- Floor of a camera pan head's turning body. Datum: pan axis; z = 0 at the tripod face.
- Still disc below: 69 mm diameter, top at z 4.5. Keep the underside above z 3.
- Housing on z 7.5: 99 × 95, R12, 2 mm walls, but 3 mm behind the battery, x 33.5 to 36.5; M2.5 screws from below at (−43.5, 0), (41, ±39.5). Its corner at +x, +y is cut back to x 43.5, R6.
- Bearing hub: 36 mm spigot, flange on z 7.5, four M2.5 on 42 mm at 45°.
- Two M4 countersunk screws from below: (−35, 27), (27.3, 12.7).
- Swinging arm on z 7.5: 2.5 mm pivot pin at (−42, 18), reaching 2 mm down.
- Battery bracket: x above 36.5, y −27.4 to 29.4, full height. The pack slides in from +y, underside z 6.3.
- Loads: 67 N down, 4 N m twist, 222 N along x on the pin.
- Outdoors, dry. 1,500 a year.

The plate is 4 mm thick, from z 3.5 to 7.5, milled on both sides from 6061-T6 and anodised black. A 70 mm recess, 1.5 mm deep, takes the disc with 0.5 mm of air above and around it. The 2.5 mm left there still buries a 2 mm M4 head, so no screw can rub on the disc.

The 67 N hangs on the hub's four screws, 17 N each before any tipping. The pivot pin bears over about 1.5 mm of its hole: 222/(2.5 × 1.5) = 59 MPa, well within this alloy. The hole is 2.51 mm, so the arm swings with hardly any play, and it stays blind.

Lips 1 mm high locate the housing with 0.15 mm of play, in two corners and at the battery wall. The plate is cut away for the bracket, and its corner under the pack's way in is lowered to z 6.15, which clears the pack by 0.15 mm.

The part in OpenSCAD (millimetres):

```openscad
// Bottom plate.

$fn = 96;
eps = 0.01;

LENGTH = 99;
WIDTH = 95;
CORNER_R = 12;
PLATE_Z = 3.5;
SEAM_Z = 7.5;
TOP_Z = 47.5;
MID_Z = (PLATE_Z + TOP_Z) / 2;
EDGE = 2;
LEAD_IN = 0.3;
WALL = 2;
POCKET_R = 4.5;
IN_X = LENGTH / 2 - WALL;
IN_Y = WIDTH / 2 - WALL;
IN_R = CORNER_R - WALL;
PLATE_SCREWS = [[-43.5, 0], [41, -39.5], [41, 39.5]];
// lips that locate the shell
LIP_PLAY = 0.15;
LIP_W = 1.3;
LIP_H = 1;
LIP_Y = 30;
M25_CLEAR = 2.9;
M25_HEAD = 5.6;
M4_CLEAR = 4.5;
M4_HEAD = 8;
DISC_D = 69;
DISC_T = 4.5;
DISC_GAP = 0.5;
HUB_D = 36;
HUB_PCD = 42;
RECESS_Z = DISC_T + DISC_GAP;
MODULE = 0.6;
TEETH = 60;
DOWEL_D = 2.5;
DOWEL_DRILL = DOWEL_D - 0.1;
PIVOT = [-42, MODULE * TEETH / 2];  // the swinging arm carries the worm that drives the pan gear; its thrust runs along this y, and so neither parts nor wedges the teeth
PIVOT_HOLE = DOWEL_D + 0.01;
PIVOT_DEEP = 2.1;
PIVOT_DRILLED = 2.7;
KEEPERS = [[-35, 27, PLATE_Z], [27.3, 12.7, RECESS_Z]];
BAY_X = 36.5;
BAY_Y0 = -27.8;
BAY_Y1 = 31;
BAY_WALL = 3;
BAY_R = 1.5;  // in the plate's corners
// the corner that the pack slides past
CUT_X = 43.5;
CUT_R = 6;
CHANNEL = 38.7;
LATCH_RIB_X = 1.5;
BAY_IN_X = BAY_X - BAY_WALL;
HUB_SCREWS = [for (a = [45, 135, 225, 315]) HUB_PCD / 2 * [cos(a), sin(a)]];

// A centred rectangle with round corners.
module rounded_rect(l, w, r) {
    hull()
        for (x = [-1, 1], y = [-1, 1])
            translate([x * (l / 2 - r), y * (w / 2 - r)])
                circle(r);
}

// A rectangle by its sides.
module between(x0, x1, y0, y1, radius = 0) {
    if (radius > 0)
        translate([(x0 + x1) / 2, (y0 + y1) / 2])
            rounded_rect(x1 - x0, y1 - y0, radius);
    else
        translate([x0, y0])
            square([x1 - x0, y1 - y0]);
}

// A flat-bottomed bore down from z = 0, with a chamfer at its mouth.
module sunk(d, deep, edge) {
    rotate_extrude()
        polygon([
            [0, eps], [d / 2 + edge, eps], [d / 2 + edge, 0],
            [d / 2, -edge], [d / 2, -deep], [0, -deep]
        ]);
}

// A screw hole up from z = 0, with a 90 degree countersink at its mouth.
module countersunk(d, head, deep) {
    sink = (head - d) / 2;
    rotate_extrude()
        polygon([
            [0, -eps], [head / 2, -eps], [head / 2, 0],
            [d / 2, sink], [d / 2, deep + eps], [0, deep + eps]
        ]);
}

module blank() {
    hull() {
        translate([0, 0, PLATE_Z])
            linear_extrude(EDGE)
                rounded_rect(LENGTH - 2 * EDGE, WIDTH - 2 * EDGE, CORNER_R - EDGE);
        translate([0, 0, PLATE_Z + EDGE])
            linear_extrude(SEAM_Z - PLATE_Z - EDGE)
                rounded_rect(LENGTH, WIDTH, CORNER_R);
    }
}

module cut_corner_outline() {
    difference() {
        between(CUT_X - CUT_R, LENGTH, BAY_Y1 - 1, WIDTH);
        between(0, CUT_X, 0, WIDTH / 2 - CUT_R);
        // coarser facets, which leave the plate's edge right at the tangent point
        translate([CUT_X - CUT_R, WIDTH / 2 - CUT_R])
            circle(CUT_R, $fn = 64);
    }
}

module lip_outline() {
    outer = LIP_PLAY;
    inner = LIP_PLAY + LIP_W;
    intersection() {
        difference() {
            rounded_rect(2 * (IN_X - outer), 2 * (IN_Y - outer), IN_R - outer);
            rounded_rect(2 * (IN_X - inner), 2 * (IN_Y - inner), IN_R - inner);
        }
        union() {
            between(-LENGTH, BAY_IN_X - POCKET_R, -WIDTH, -LIP_Y);
            between(-LENGTH, LATCH_RIB_X - POCKET_R, LIP_Y, WIDTH);
        }
    }
    between(BAY_IN_X - inner, BAY_IN_X - outer, -LIP_Y / 2, LIP_Y / 2);
}

difference() {
    union() {
        blank();
        translate([0, 0, SEAM_Z - eps])
            linear_extrude(LIP_H + eps)
                lip_outline();
    }

    // the corner under the pack's way in
    translate([0, 0, MID_Z - CHANNEL / 2])
        linear_extrude(SEAM_Z - MID_Z + CHANNEL / 2 + eps)
            cut_corner_outline();

    linear_extrude(SEAM_Z + eps)
        between(BAY_X, LENGTH, BAY_Y0, BAY_Y1, BAY_R);

    translate([0, 0, PLATE_Z - eps]) {
        cylinder(r = DISC_D / 2 + DISC_GAP, h = RECESS_Z - PLATE_Z + eps, $fn = 192);
        cylinder(d = HUB_D, h = SEAM_Z - PLATE_Z + 2 * eps, $fn = 192);  // pilot for the bearing hub
    }

    for (p = PLATE_SCREWS)
        translate([p.x, p.y, PLATE_Z])
            countersunk(M25_CLEAR, M25_HEAD, SEAM_Z - PLATE_Z);
    for (p = HUB_SCREWS)
        translate([p.x, p.y, RECESS_Z])
            countersunk(M25_CLEAR, M25_HEAD, SEAM_Z - PLATE_Z);
    for (seat = KEEPERS)
        translate(seat)
            countersunk(M4_CLEAR, M4_HEAD, SEAM_Z - PLATE_Z);

    // blind hole for the swinging arm's pivot pin
    translate([PIVOT.x, PIVOT.y, SEAM_Z]) {
        sunk(PIVOT_HOLE, PIVOT_DEEP, LEAD_IN);
        translate([0, 0, -PIVOT_DRILLED])
            cylinder(d = DOWEL_DRILL, h = PIVOT_DRILLED);
    }
}
```
